A leg of a motion platform ends in a bought rod end. This part joins it to the leg's tubular piston. Datum: the piston's end face, on its axis.

- Piston: 40 mm outside, with an M32 x 1.5 thread inside, 20 mm long, and a 4 mm relief below it. Further down the bore is 30 mm and free for another 40 mm.
- Rod end: ball centre 82 mm above the datum. Its shank ends 78 mm below the ball; the last 47 mm are threaded M20 x 1.5. A jam nut, 10 mm thick and 30 mm across flats, locks it.
- The leg's length must be adjustable by a few millimetres during assembly.
- Push and pull up to 3,250 N, reversing.
- A spanner must be able to hold the part while the jam nut is tightened.
- It stays in view, indoors, and gets touched. 720 a year.

Both joints are threads on one axis, so this is a turned piece with a hexagon milled on it. Stainless 303 cuts cleanly and needs no coating, which would wear off under the spanner; it is polished.

The plug below the datum is 20 mm long, M32 x 1.5, with a relief under the collar so that the collar seats on the piston's end. The collar is turned to 44 mm and milled to 40 mm across flats over 20 mm, enough for a spanner. Above it a cone narrows to 29 mm, close to the jam nut's 30 mm.

The tip is 32 mm above the datum and the shank ends at 4 mm, so 28 mm of M20 thread engages, 1.4 diameters. The thread goes down to the datum, which leaves 4 mm for shortening the leg.

The weakest section is the relief round the tapped hole: π/4 × (29.8² - 18.5²) = 429 mm², under 8 MPa at 3,250 N.

CAD program (CadQuery, mm):

```python
"""Rod fitting."""

import math
import cadquery as cq

TOP_THREAD = 32
FINE = 1.5
STUD_THREAD = 32
STUD_HOLE = 38
RELIEF = 4
FITTING_D, FITTING_FLATS, FITTING_HEX, FITTING_LENGTH, FITTING_TIP, FITTING_PLUG = 44, 40, 20, 32, 29, 20
EYE_BORE = 20


def turned(*profile):
    """Revolves corners (radius, z) about z."""
    return cq.Workplane("XZ").polyline(profile).close().revolve(360, (0, 0), (0, 1))


r, core = TOP_THREAD / 2, (EYE_BORE - FINE) / 2
fitting = turned(
    (0, -FITTING_PLUG), (r - 1, -FITTING_PLUG), (r, 1 - FITTING_PLUG), (r, -RELIEF), (r - 1.1, -RELIEF), (r - 1.1, 0), (FITTING_D / 2, 0),
    (FITTING_D / 2, FITTING_HEX), (FITTING_TIP / 2, FITTING_LENGTH), (EYE_BORE / 2, FITTING_LENGTH), (EYE_BORE / 2, FITTING_LENGTH - STUD_THREAD),
    (core, FITTING_LENGTH - STUD_THREAD), (core, FITTING_LENGTH - STUD_HOLE), (0, FITTING_LENGTH - STUD_HOLE - core * math.tan(math.radians(20))))
around_hex = (
    cq.Workplane("XY")
    .circle(FITTING_D)
    .polygon(6, FITTING_FLATS / math.cos(math.radians(30)))
    .extrude(FITTING_LENGTH)
)

result = fitting.cut(around_hex)
```
